A telescopic column on a medical stand has a thin outer tube, 80 mm in diameter with a 2 mm wall. Two screws must work through that wall.

What the part must do:
- Give an M10 thread to a clamping knob on the front of the tube, 27 mm below its top.
- Give the same thread to a guide screw straight opposite, whose head tightens on a lock washer 18 mm across.
- Let both screws pass on through 10.5 mm holes in the tube.
- Hold 2.5 kN along the screw, which is what a hand can put on the knob. The knob is used for every patient.
- Stand up to disinfectant.

Each column has two; 300 are needed a year.

The tube's wall alone would give an M10 thread of 1.5 mm pitch little more than one turn. A boss 10 mm high gives more than six, and 2.5 kN then shears the thread at only about 16 MPa, counting half the thread's cylinder as metal.

It is a plain ring, 15 mm in diameter, turned, drilled and parted off stainless steel 304 bar, which welds well to the column's mild steel with a 309L filler. Its foot stays flat. On an 80 mm tube the gap at the boss's edge is only 0.7 mm, and the weld fills it, so a curved foot would be wasted work.

The outer end is flat with a 0.5 mm chamfer, as a seat for the guide screw's washer. The flat is 14 mm across, so the 18 mm washer overhangs it by 2 mm all round, but the screw's head, 13 mm across its flats, presses over the part that is carried. The thread is tapped after welding, since heat would distort it, and masked when the column is powder coated. That leaves the thread bare. In mild steel, disinfectant would rust it, since the knob turns for every patient and wears any grease away, so the ring is of stainless steel. A stainless thread can seize on a screw that turns under load, so it must still be greased before the screws go in, and again whenever they have been out. The knob must also be taken out and greased at each yearly service, or sooner if the thread looks dry.

CAD program (FreeCAD, mm):

```python
"""Column boss, of stainless steel 304, since its thread stays bare."""

import FreeCAD as App
import Part
from FreeCAD import Vector

BOSS_D = 15
BOSS_HEIGHT = 10

size = 10
height = BOSS_HEIGHT
d = BOSS_D

part = Part.makeCylinder(d / 2, height)
top_edge = [e for e in part.Edges if e.CenterOfMass.z > height - 0.01]
part = part.makeChamfer(0.5, top_edge)
part = part.cut(Part.makeCylinder(size / 2, height + 2, Vector(0, 0, -1)))

result = part
Part.show(result)
```
